Twenty-four transistors on a circuit board switch a welder's current, and this part brings it to them from the output terminal, along the board's middle line. With the board's fixing centre as datum and its top face as level, M4 screws come up through the board at x 0, ±48 and ±96. A diode module's two anodes lie at the same level at x 145, y ±17.5, with 1/4 inch screws, and must be joined to the same conductor. A thermostat with an M4 stud has to sense its temperature. The output terminal offers an upright face at x 174, centred at y 30 and 49 mm below, with an M8 thread. A heat sink, 208 mm long and centred on the datum, will be drawn onto the top by the same five screws. The current peaks at 5,000 A and is 200 A rms; 200 pieces a year.

Board, diode and terminal follow one another, so a single copper piece can join all three and no bolted joint is added between them. A bar 14 mm wide runs along the transistors, widens to a cross piece over the diode's anodes, and ends in a 20 mm leg bent down to the terminal.

The tightest spot is the bar at a screw hole: (14 - 4.5) x 5 = 47.5 mm². There 200 A rms is 4.2 A/mm², and one pulse of 2,000 A for 20 ms warms it by about 0.2 K. Five millimetres of thickness also spreads the heat toward the sink.

The thickness lets me tap M4 straight into the cross piece for the thermostat, midway between the anodes. The bend has a 5 mm inside radius, as large as the thickness.

The outline is laser-cut and bent once; the holes are then drilled and tapped in a jig.

The model, in FreeCAD:

```python
"""Drain bar. Its cross piece lies on the freewheel diode's anodes. The board's fixing centre is at x = -6 here, and its top face at z = 0."""

import FreeCAD as App
import Part
from FreeCAD import Vector

UP = Vector(0, 0, 1)
RIGHT = Vector(1, 0, 0)
SIDES = (-1, 1)
CLEAR = {3: 3.4, 4: 4.5, 5: 5.5, 6: 6.6, 8: 9}


def holes(out, at, d, depth):
    """Like holes in one face: out is the face's normal, at are the mouths."""
    return [Part.makeCylinder(d / 2, depth, Vector(*p), -out) for p in at]


def clear(m, out, at, depth):
    return holes(out, at, CLEAR[m], depth)


def tapped(m, out, at, depth):
    return holes(out, at, m, depth)


CASE_L = 364
CAN_H = 105
CAN_POST = 6
BANK_X = -6
TRAY_T = 3
TRAY_Z = 14
CUSHION_T = 6
CUSHION_SQUEEZE = 2
CAN_Z = TRAY_Z + TRAY_T + CUSHION_T - CUSHION_SQUEEZE
BUS_Z, BUS_T, BUS_W = CAN_Z + CAN_H + CAN_POST, 3, 20
DIODE_X = 139
DIODE_H = 16
DIODE_ANODES = 35
PCB_T = 1.6
BUS_POST_H = DIODE_H - PCB_T
SWITCH_PCB_Z = BUS_Z + BUS_T + BUS_POST_H
DRAIN_W, DRAIN_T, DRAIN_R, DRAIN_SCREW_X = 14, 5, 5, (-96, -48, 0, 48, 96)
SINK_L = 208
TERMINAL_Y = 30
TERMINAL_Z = 102
TERMINAL_IN = 14
REAR_X = CASE_L / 2
DRAIN_HOLES = clear(4, UP, [(BANK_X + x, 0, DRAIN_T) for x in DRAIN_SCREW_X], DRAIN_T)
DRAIN_ANODES = holes(UP, [(DIODE_X, s * DIODE_ANODES / 2, DRAIN_T) for s in SIDES], 7, DRAIN_T)
DRAIN_THERMOSTAT = tapped(4, UP, [(DIODE_X, 0, DRAIN_T)], DRAIN_T)


def outline(corners):
    """A face in XY through square corners (u, v) or (u, v, radius)."""
    points = [Vector(c[0], c[1], 0) for c in corners]
    bends = []
    for i, c in enumerate(corners):
        p = points[i]
        r = c[2] if len(c) > 2 else 0
        a = (points[i - 1] - p).normalize()
        b = (points[(i + 1) % len(points)] - p).normalize()
        middle = p + (a + b) * r - (a + b).normalize() * r
        bends.append((r, p + a * r, middle, p + b * r))
    edges = []
    for bend, following in zip(bends, bends[1:] + bends[:1]):
        r, first, middle, last = bend
        if r:
            edges.append(Part.Arc(first, middle, last).toShape())
        edges.append(Part.LineSegment(last, following[1]).toShape())
    return Part.Face(Part.Wire(edges))


BUS_END = REAR_X - TERMINAL_IN
BUS_TAIL = 12


def output_leg(x, y, z, t, r):
    """From x a bar runs on and bends down to the output terminal; z is the height of its underside, from the same level as TERMINAL_Z."""
    low = TERMINAL_Z - z
    section = outline([
        (BUS_END, low - BUS_TAIL),
        (BUS_END, t, r + t),
        (x, t),
        (x, 0),
        (BUS_END - t, 0, r),
        (BUS_END - t, low - BUS_TAIL),
    ])
    section.Placement = App.Placement(Vector(0, y + BUS_W / 2, 0), App.Rotation(Vector(1, 0, 0), 90))
    leg = section.extrude(Vector(0, -BUS_W, 0))
    return leg.cut(clear(8, RIGHT, [(BUS_END, y, low)], t))


start, left, right = BANK_X - SINK_L / 2, DIODE_X - BUS_W / 2, DIODE_X + BUS_W / 2
front, back = -(DIODE_ANODES + BUS_W) / 2, TERMINAL_Y + BUS_W / 2

bar = outline([
    (start, -DRAIN_W / 2, 2),
    (left, -DRAIN_W / 2, 3),
    (left, front, 4),
    (right, front, 4),
    (right, back),
    (left, back, 4),
    (left, DRAIN_W / 2, 3),
    (start, DRAIN_W / 2, 2),
]).extrude(UP * DRAIN_T)
bar = bar.fuse(output_leg(DIODE_X, TERMINAL_Y, SWITCH_PCB_Z + PCB_T, DRAIN_T, DRAIN_R)).removeSplitter()

result = bar.cut(DRAIN_HOLES + DRAIN_ANODES + DRAIN_THERMOSTAT).removeSplitter()
Part.show(result)
```
